Above each steered wheel of a robotic mower, the steering motor and angle sensor stick up through an opening in the roof, and a cap must keep sun, rain and hose water off them. Take the steering axis and the roof's flat seat as datum, with x toward the motor. The motor is 36 mm across at x 42 and rises 28 mm; a sensor ring 40 mm across on the axis rises 10 mm; a 5 mm cable loops over to the axis from (21, ±22.5) and also reaches 28 mm. Screws of 3.5 mm come up through the 3 mm roof at (−19, ±21) and (66, 0). A foam ring 1.5 mm thick lies on the seat and should be squeezed to 1 mm. The pocket round the seat has a radius of 38 mm about the axis and 29 mm about x 52. The mowers need 40,000 caps a year.

The contents set the outline: two rounds, 36 mm in radius about the steering axis and 27 mm at x 52, which leaves 2 mm to the pocket. The cap has two levels. Over the front of the sensor it is 14 mm above the seat; over motor and cable it rises to 32 mm, and with a 2.5 mm roof that leaves 1.5 mm above the motor.

It is injection moulded in ASA, which stands sunlight without paint. The side walls lean inward and everything inside points down, so a plain two-part mould with its parting at the rim is enough.

Three bosses take the screws from below, so the outside has no holes. They end 1 mm lower than the rim. When they meet the roof, the rim stops 1 mm above it and the foam has exactly its wanted squeeze, however hard the screws are driven.

The part in CadQuery (millimetres):

```python
"""Pod cap. The steering axis is X = Y = 0; heights count from the lawn, so the roof's seat lies at Z = 238."""

import math
import cadquery as cq

THIN = 2.5
DRAFT = 0.6
SCREWS = {2.9: (2.3, 3.3, 6.5), 3.5: (2.8, 4, 7.5), 4.2: (3.3, 4.6, 9)}   # thread-forming size: pilot, clearance hole, boss
POCKET_Z = 238
POD_R, POD_TAIL_R, POD_LENGTH, POD_STEP_Z, POD_TOP, POD_SEAT = 36, 27, 52, 252, 270, 1
POD_SCREWS = [(-19, 21), (-19, -21), (66, 0)]


def tan(degrees):
    return math.tan(math.radians(degrees))


def egg(front_r, tail_r, length, z=0, inset=0, start=0):
    """The wire round two circles on the X axis."""
    sine = (front_r - tail_r) / length
    cosine = math.sqrt(1 - sine ** 2)
    r, t = front_r - inset, tail_r - inset
    return (
        cq.Workplane("XY", origin=(start, 0, z))
        .moveTo(sine * r, cosine * r)
        .threePointArc((-r, 0), (sine * r, -cosine * r))
        .lineTo(length + sine * t, -cosine * t)
        .threePointArc((length + t, 0), (length + sine * t, cosine * t))
        .close()
        .val()
    )


def lofted(*wires):
    return cq.Workplane(obj=cq.Solid.makeLoft(list(wires), True))


def pin(x, y, z0, z1, d, draft):
    """A round post or hole from z0 to z1. It measures d at z1, and widens toward z0."""
    height = abs(z1 - z0)
    direction = cq.Vector(0, 0, math.copysign(1, z1 - z0))
    return cq.Workplane(obj=cq.Solid.makeCone(d / 2 + height * tan(draft), d / 2, height, cq.Vector(x, y, z0), direction))


def boss(x, y, root, tip, size):
    return pin(x, y, root, tip, SCREWS[size][2], DRAFT)


def pilot(x, y, mouth, end, size):
    """The cored hole for a thread-forming screw; it narrows from its mouth."""
    return pin(x, y, mouth, end, SCREWS[size][0] + 0.12 - 2 * abs(end - mouth) * tan(DRAFT), DRAFT)


def pod_body(inset=0):
    base, step, top = POCKET_Z + POD_SEAT, POD_STEP_Z - inset, POD_TOP - inset
    drum = lofted(*(egg(POD_R, POD_TAIL_R, POD_LENGTH, z, inset + i) for z, i in ((base, 0), (step - 2, 0.3), (step, 2.4 - inset / 3))))
    head = lofted(*(egg(POD_R - 5, POD_TAIL_R - 2.5, POD_LENGTH - 14, z, inset + i, 14) for z, i in ((step - 1, 0.3), (top - 2.5, 1.2), (top, 3.4 - inset / 3))))
    return drum.union(head)


cap = pod_body().cut(pod_body(THIN))
roofs = [POD_STEP_Z if x < 0 else POD_TOP for x, y in POD_SCREWS]
for (x, y), z in zip(POD_SCREWS, roofs):
    cap = cap.union(boss(x, y, z - 1, POCKET_Z, 3.5))
for (x, y), z in zip(POD_SCREWS, roofs):
    cap = cap.cut(pilot(x, y, POCKET_Z, z - 2.5, 3.5))

result = cap
```
